A feeder's outlet lane is a thin sloping strip, curved and then straight, that shakes at about 100 Hz. Its upper, inner edge needs stiffening, and something that the support arms can carry.

From the bowl's axis, angles negative clockwise, heights above the bench:
- The lane is 1.9 mm thick and banked 25°. The lower corner of its inner edge is at radius 248.2 mm and 317.2 mm high; the upper corner, which brackets pass, is at 318.9 and must stay clear.
- It curves to -195°, then runs straight on for 130 mm.
- Arms from the bowl come up under it at -165.5°, and 22 and 95 mm along the straight. They are cut to suit.
- A post stands inside radius 228 mm; keep 5 mm away.
- Rejects pass below 308 mm.
- One for each of 120 feeders a year.

A level flange along the lane's edge turns the thin strip into a shallow angle section, which is much stiffer than the strip alone and gives the arms a flat seat.

I make it 11.7 mm wide, from radius 236.5 out to the lane's lower corner at 248.2. That keeps 8.5 mm from the post. It starts at -147°, ahead of the first arm, and follows the curve and the whole straight run, about 333 mm in all, so the outlet's free end is stiffened too. Its top lies at 318.7, just below the corner that the brackets pass.

Being level, it needs no rolling or bending: the laser cuts curve and straight from flat 1.9 mm stainless 304 in one piece, with no joint where the two meet.

The part in build123d (millimetres):

```python
"""Back ledge. Stiffens the selector (the lane's curve) and the discharge (its straight run) along their upper edge.

The bowl's axis is z; z = 0 is the ledge's underside, 316.8 mm above the bench.
"""

import math
from typing import NamedTuple
from build123d import *

SHEET = 1.9
DISCHARGE_LENGTH = 130
SELECTOR_R, SELECTOR_W, SELECTOR_Z, SELECTOR_BANK, SELECTOR_ANGLES = 273.5, 27, 307.5, 25, (-128, -195)
BACK_LEDGE_IN, BACK_LEDGE_START = 236.5, -147


def polar(r, angle, centre=(0, 0)):
    return (centre[0] + r * math.cos(math.radians(angle)), centre[1] + r * math.sin(math.radians(angle)))


def bearing(point, centre=(0, 0)):
    return math.degrees(math.atan2(point[1] - centre[1], point[0] - centre[0]))


def sloping(angle, r, z, slope=0):
    """A place whose x points outward and falls by the slope."""
    return Rot(0, 0, angle) * Pos(r, 0, z) * Rot(0, slope, 0)


class Lane(NamedTuple):
    """A strip that is rolled on edge, falls outward by its bank and runs clockwise. r and z place its upper outer edge at the start; a tail runs straight on."""
    r: float
    z: float
    width: float
    bank: float
    start: float
    end: float
    pitch: float = 0
    centre: tuple = (0, 0)
    tail: float = 0

    @property
    def place(self):
        return Pos(*self.centre, self.z) * Rot(0, 0, self.start)

    @property
    def inner(self):
        return self.r - self.width * math.cos(math.radians(self.bank))

    def top(self, r, angle):
        return self.z + self.pitch * (self.start - angle) / 360 + (self.r - r) * math.tan(math.radians(self.bank))

    def underside(self, r, angle):
        return self.top(r, angle) - SHEET / math.cos(math.radians(self.bank))

    def own(self, r, angle):
        """A place about the bowl's axis, as radius and angle about the lane's centre."""
        return math.dist(polar(r, angle), self.centre), bearing(polar(r, angle), self.centre)

    def seat(self, r, angle):
        """A place on its face, x outward."""
        rise = math.degrees(math.atan(self.pitch / (2 * math.pi * r)))
        return Pos(self.centre) * sloping(angle, r, self.top(r, angle), self.bank) * Rot(-rise, 0, 0)


SELECTOR = Lane(SELECTOR_R, SELECTOR_Z, SELECTOR_W, SELECTOR_BANK, *SELECTOR_ANGLES)
BACK_LEDGE_R = SELECTOR.inner - SHEET * math.sin(math.radians(SELECTOR_BANK))


def sector(inner, outer, start, end, centre=(0, 0)):
    """Part of a ring."""
    angles = (start, (start + end) / 2, end)
    with BuildSketch() as sketch:
        with BuildLine():
            for r in (inner, outer):
                ThreePointArc(*[polar(r, a, centre) for a in angles])
            for a in (start, end):
                Line(polar(inner, a, centre), polar(outer, a, centre))
        make_face()
    return sketch.sketch


def tangent(inner, outer, angle, length):
    """The straight run that leaves a ring at an angle: along the feed, or against it if the length is negative."""
    with BuildSketch() as sketch:
        with Locations(Rot(0, 0, angle) * Pos((inner + outer) / 2, -length / 2)):
            Rectangle(outer - inner, abs(length))
    return sketch.sketch


def stand(sketch, low, high, mode=Mode.ADD):
    """Extrudes a plan view between two heights."""
    extrude(sketch.moved(Pos(0, 0, low)), amount=high - low, dir=(0, 0, 1), mode=mode)


with BuildPart() as ledge:
    stand(sector(BACK_LEDGE_IN, BACK_LEDGE_R, BACK_LEDGE_START, SELECTOR.end), 0, SHEET)
    stand(tangent(BACK_LEDGE_IN, BACK_LEDGE_R, SELECTOR.end, DISCHARGE_LENGTH), 0, SHEET)

result = ledge.part
```
